Close the front of a rail-guided greenhouse vehicle between two side sheets whose inner faces are 694 mm apart. Measured from the front face and the floor, the side sheets' edge runs upright from z 70 to 280, slopes back at 45° to z 369, and then runs level to the fold of the top sheet, which begins 130 mm behind the front with its upper face at z 380. A rubber bumper screws on with M6 at y ±160, z 177, its lead entering at y 40. Behind the face, a safety scanner 45 mm back must see ahead and well to both sides in a plane at z 137, and a depth camera 1 mm behind the sheet looks out through lenses at z 251 that span 105 mm. Twenty are needed a year, for humid air.

The outline asks for an upright face, a slope and a short level lip. One strip of 3 mm S235, 694 mm wide, gives all three with two 45° bends, and its edges follow the side sheets for welding as far as z 369. Above that, the strip alone would leave an opening up to 8 mm high and 37 mm long on each side, between the side sheet's level edge and the lip's underside, too wide for a weld to bridge. So a filler of 3 mm sheet is welded to the strip's edge on each side, 11 mm high, 41 mm long at its foot and 30 mm at its top. It stands on the side sheet's level edge, flush with the sheet, and is welded to it there.

The scanner looks through a slot of 300 × 20 mm. From 45 mm behind the front face, that opens atan(150/45), about 73° to each side. The camera gets its own slot of 116 × 18 mm, which clears the lenses by 5.5 mm at each end. Both slots have round ends and lie in the flat face; the upper one ends 20 mm below the fold line, so the bend doesn't distort it.

The bumper's two screws pass 6.6 mm holes, and its lead a 9 mm hole. All of it is cut by laser before bending. The nose is powder-coated together with the chassis, after welding.

CAD program (CadQuery, mm):

```python
"""Nose. The origin lies on the floor under the vehicle's middle; the front face is at x = -1000, and z points up."""

import math

import cadquery as cq

CLEAR = {3: 3.4, 4: 4.5, 5: 5.5, 6: 6.6, 8: 9}
HULL_X, HULL_Y, HULL_TOP, SKIRT = 1000, 350, 380, 70
HULL_T = 3
INSIDE_Y = HULL_Y - HULL_T
NOSE_SLOPE, NOSE_SEAM = 100, -870
SIDE_TOP = 369  # the side sheets' level edge, ahead of the top sheet's fold
BUMPER_Z = 177
END_BUMPER_SCREWS = (-160, 160)
END_BUMPER_LEAD = 40
SCAN_Z = 137
SCANNER_SLOT = (300, 20)
RAIL_CAMERA_Z = 238
CAMERA_SLOT = (116, 18)

line = [(-HULL_X, SKIRT), (-HULL_X, HULL_TOP - NOSE_SLOPE), (-HULL_X + NOSE_SLOPE, HULL_TOP), (NOSE_SEAM, HULL_TOP)]
miter = HULL_T * math.tan(math.radians(45 / 2))  # both folds turn the sheet by 45 degrees
inside = [
    (-HULL_X + HULL_T, SKIRT),
    (-HULL_X + HULL_T, HULL_TOP - NOSE_SLOPE - miter),
    (-HULL_X + NOSE_SLOPE + miter, HULL_TOP - HULL_T),
    (NOSE_SEAM, HULL_TOP - HULL_T),
]
nose = cq.Workplane("XZ", origin=(0, INSIDE_Y, 0)).polyline(line + inside[::-1]).close().extrude(2 * INSIDE_Y)
for points, radius in ((line, 2 * HULL_T), (inside, HULL_T)):
    for x, z in points[1:3]:
        nose = nose.edges(cq.selectors.NearestToPointSelector((x, 0, z))).fillet(radius)

filler = [(-HULL_X + NOSE_SLOPE - HULL_TOP + SIDE_TOP, SIDE_TOP), (NOSE_SEAM, SIDE_TOP), (NOSE_SEAM, HULL_TOP), (-HULL_X + NOSE_SLOPE, HULL_TOP)]
for start in (INSIDE_Y, -HULL_Y):  # one welded on at each side, flush with the side sheet; the plane's normal is -y
    nose = nose.union(cq.Workplane("XZ").workplane(offset=start).polyline(filler).close().extrude(HULL_T))

result = (
    nose.copyWorkplane(cq.Workplane("YZ", origin=(-HULL_X, 0, 0)))
    .pushPoints([(y, BUMPER_Z) for y in END_BUMPER_SCREWS])
    .circle(CLEAR[6] / 2)
    .cutBlind(HULL_T)
    .pushPoints([(END_BUMPER_LEAD, BUMPER_Z)])
    .circle(9 / 2)
    .cutBlind(HULL_T)
    .pushPoints([(0, SCAN_Z)])
    .slot2D(*SCANNER_SLOT)
    .cutBlind(HULL_T)
    .pushPoints([(0, RAIL_CAMERA_Z + 13)])
    .slot2D(*CAMERA_SLOT)
    .cutBlind(HULL_T)
)
```
